A robotic mower charges by driving its nose against two sprung contacts of a dock. Each contact needs a counterpart on the mower:

- It carries 3 A at 12.6 V for hours, in the open, through rain and dew.
- The mower docks by itself, so the contact may land up to 10 mm off centre.
- The plastic nose wall is 5 mm thick and curved to a radius of 210 mm. A flat seat is sunk 1.5 mm into it, leaving 3.5 mm behind. The wall can be bored to suit.
- The contact must meet metal before it meets the wall, and must not catch on an edge.
- A 1.5 mm² lead is joined from inside.

With two on every mower, we need 40 a year.

A landing error of 10 mm asks for a flat of more than 20 mm, so the pad is a coin 25 mm across. At 2.5 mm thick in a 1.5 mm seat it stands 1 mm proud of the wall, and the contact touches metal first. The flat reaches 12 mm from the centre, so a contact that lands 10 mm off still keeps clear of the edge. The 0.5 mm chamfer only blunts that edge: below it the rim stands at least 0.5 mm upright from the wall, and a contact could catch there if it came sliding along the wall.

The material is copper, which conducts well, takes solder directly and has no plating for the dock's contacts to rub through. Bare copper tarnishes in the open, so the face must be rubbed bright now and then.

A stem, 5 mm across and 6 mm long, passes through the 3.5 mm of wall and leaves 2.5 mm inside for the lead. The coin is glued into its seat, which holds the pad and closes the bore. The joint is thus dry and out of reach. Even round the hole for the lead, the stem has 16 mm² of copper, far more than the 1.5 mm² wire needs.

A plain stem would offer the lead only a bare end or a stub inside the wall. Soldering it in place would bring the whole coin to about 200 °C, and the plastic wall softens at about 100 °C. The stem's end therefore has a hole 2 mm across and 4 mm deep, which takes the wire's strands, about 1.6 mm across. The lead is soldered into it first and, once the pad has cooled, is drawn in through the bore as the pad is glued into the wall.

Coin and stem are one turned piece, so no joint carries the current. Stem, hole and rim are cut from the bar first; then the pad is held by its stem and the contact face is turned.

The part in FreeCAD (millimetres):

```python
"""Charge pad. A coin with a stem behind it, into which the lead is soldered."""

import FreeCAD as App
import Part
from FreeCAD import Vector

PAD_D = 25
PAD_T = 2.5
PAD_STEM_D = 5
PAD_STEM_L = 6
PAD_HOLE_D = 2  # for the lead, which is soldered in before the pad is fitted
PAD_HOLE_L = 4

pad = Part.makeCylinder(PAD_D / 2, PAD_T)
pad = pad.makeChamfer(0.5, [e for e in pad.Edges if abs(e.CenterOfMass.z - PAD_T) < 0.01])

stem_end = Vector(0, 0, -PAD_STEM_L)
stem = Part.makeCylinder(PAD_STEM_D / 2, PAD_STEM_L, stem_end)
stem = stem.makeChamfer(0.5, [e for e in stem.Edges if abs(e.CenterOfMass.z + PAD_STEM_L) < 0.01])

pad = pad.fuse(stem).removeSplitter()
pad = pad.cut(Part.makeCylinder(PAD_HOLE_D / 2, PAD_HOLE_L, stem_end))

result = pad
Part.show(result)
```
